In a robot's hand this spindle carries the gripper and turns it endlessly, and the gripper's own motor has to lie inside it; 120 are needed a year. From the roll motor's face, a 12 mm shaft with a 4 mm key reaches to 18.5 mm, a slip ring's rotor of 38 mm diameter and 20.1 mm bore backs onto the spindle at 14 mm and has to turn with it, its pin hole and its leads each 13 mm off the axis and a quarter turn apart, two flanged bearings of 40 mm bore sit at 22 to 29 and 82.5 to 89.5 mm, each with a flange of 55 mm, and the gripper's flange of 30 × 60 mm, with four M4 clearance holes at 18 × 51 mm, lies at 102 mm. The gripper's motor is 28 mm thick and reaches back from there to 22 mm, with a 30 mm square flange and screw heads in its first 6 mm; the roll drive gives up to 12 N·m, and 15 kg may hang 144 mm ahead of the gripper's face.

A motor inside and bearings outside leave only a thin tube between, so I take 7075-T6 and turn it, then broach the keyway and drill.

The bore is 32 mm, with a 42 mm mouth 7 mm deep for the motor's flange and screw heads. Between the bearings the outside is 36 mm, a 2 mm wall. The load bends it with 147 N × 160 mm = 23.5 N·m at the front bearing; over 1,721 mm³ that is 14 MPa.

The 40.01 mm seats are pressed into the inner rings. A 44 mm shoulder locates the front one, and a circlip groove holds the rear one. The 64 mm front flange starts 1.5 mm beyond the bearing's flange and has four M4 threads, so the gripper screws on from the front.

At the rear, a 20 mm hub carries the rotor and takes the shaft over the key's full 16 mm. At 12 N·m the key presses with about 110 MPa. A 3 mm hole takes the pin that drives the rotor, and a 5 mm hole passes the leads.

CAD program (FreeCAD, mm):

```python
"""Roll spindle. z runs forward along its axis, and the roll motor's face lies at z = 70."""

import FreeCAD as App
import Part
from FreeCAD import Vector

SIDES = (1, -1)
EDGE, SHARP = 0.5, "sharp"  # lead-in chamfers; a corner without one
ROLL_KEYWAY = (4, 7.8)
ROLL_BEARING_Y = 92
ROLL_END = 158
ROLL_HUB, ROLL_HUB_D, SPINDLE_BOLTS = (72.5, 88.5), 20, [(a * 9, b * 25.5) for a in SIDES for b in SIDES]
PLATTER_Y = 84
PLATTER_LEAD_R = 13
PLATTER_PIN = (3, 8)
GRIPPER_Y = (172, 238)
ROLL_MOTOR = (36, 86, 22, 0, 30, 12, 19)
ROLL_SPINDLE = [(ROLL_MOTOR[5], ROLL_HUB[0]), (ROLL_HUB_D, ROLL_HUB[0]), (ROLL_HUB_D, PLATTER_Y), (40.01, PLATTER_Y), *((d, ROLL_BEARING_Y + y) for d, y in ((40.01, -1.85), (37.5, -1.85), (37.5, 0), (40.01, 0), (40.01, 8), (36, 12))),
                *((d, ROLL_END + y) for d, y in ((36, -11), (40.01, -7), (40.01, 1.5), (44, 1.5), (44, 3), (64, 3))),
                (64, GRIPPER_Y[0]), (42, GRIPPER_Y[0]), (42, GRIPPER_Y[0] - 7), (32, GRIPPER_Y[0] - 7), (32, ROLL_HUB[1]), (ROLL_MOTOR[5], ROLL_HUB[1], SHARP)]


def bore(points, z, d, depth):
    """Cylinders that go down from height z, to be cut away."""
    return [Part.makeCylinder(d / 2, depth, Vector(x, y, z - depth)) for x, y in points]


def broken(points, edge=EDGE):
    """A half section as (radius, height), with its square outer corners chamfered, but for those marked SHARP."""
    corners, out = [Vector(d / 2, z, 0) for d, z, *_ in points], []
    for before, here, after, given in zip(corners[-1:] + corners, corners, corners[1:] + corners[:1], points):
        a, b = here - before, after - here
        size = min(edge, a.Length / 4, b.Length / 4)
        if SHARP not in given and here.x > 0 and size > 0.1 and a.cross(b).z > 0 and abs(a.dot(b)) < 1e-6:
            out += [here - a * (size / a.Length), here + b * (size / b.Length)]
        else:
            out.append(here)
    return [(round(p.x, 4), round(p.y, 4)) for p in out]


def section(points, edge=EDGE):
    half = [Vector(r, 0, z) for r, z in broken(points, edge)]
    return Part.Face(Part.makePolygon(half + half[:1]))


def block(x, y, z):
    """A box between limits."""
    return Part.makeBox(*(b - a for a, b in (x, y, z)), Vector(x[0], y[0], z[0]))


def keyway(w, floor, z):
    return block((0, floor), (-w / 2, w / 2), z)


spindle = section(ROLL_SPINDLE, 0.3).revolve(Vector(0, 0, 0), Vector(0, 0, 1), 360)
cuts = [keyway(*ROLL_KEYWAY, ROLL_HUB)]
cuts += bore([(-PLATTER_LEAD_R, 0)], ROLL_HUB[1], 5, ROLL_HUB[1] - PLATTER_Y)  # way for the jaw motor's leads
cuts += bore([(0, PLATTER_LEAD_R)], ROLL_HUB[1], PLATTER_PIN[0], ROLL_HUB[1] - PLATTER_Y)
cuts += bore(SPINDLE_BOLTS, GRIPPER_Y[0], 4, GRIPPER_Y[0] - ROLL_END - 3)
for tool in cuts:
    spindle = spindle.cut(tool)

result = spindle
Part.show(result)
```
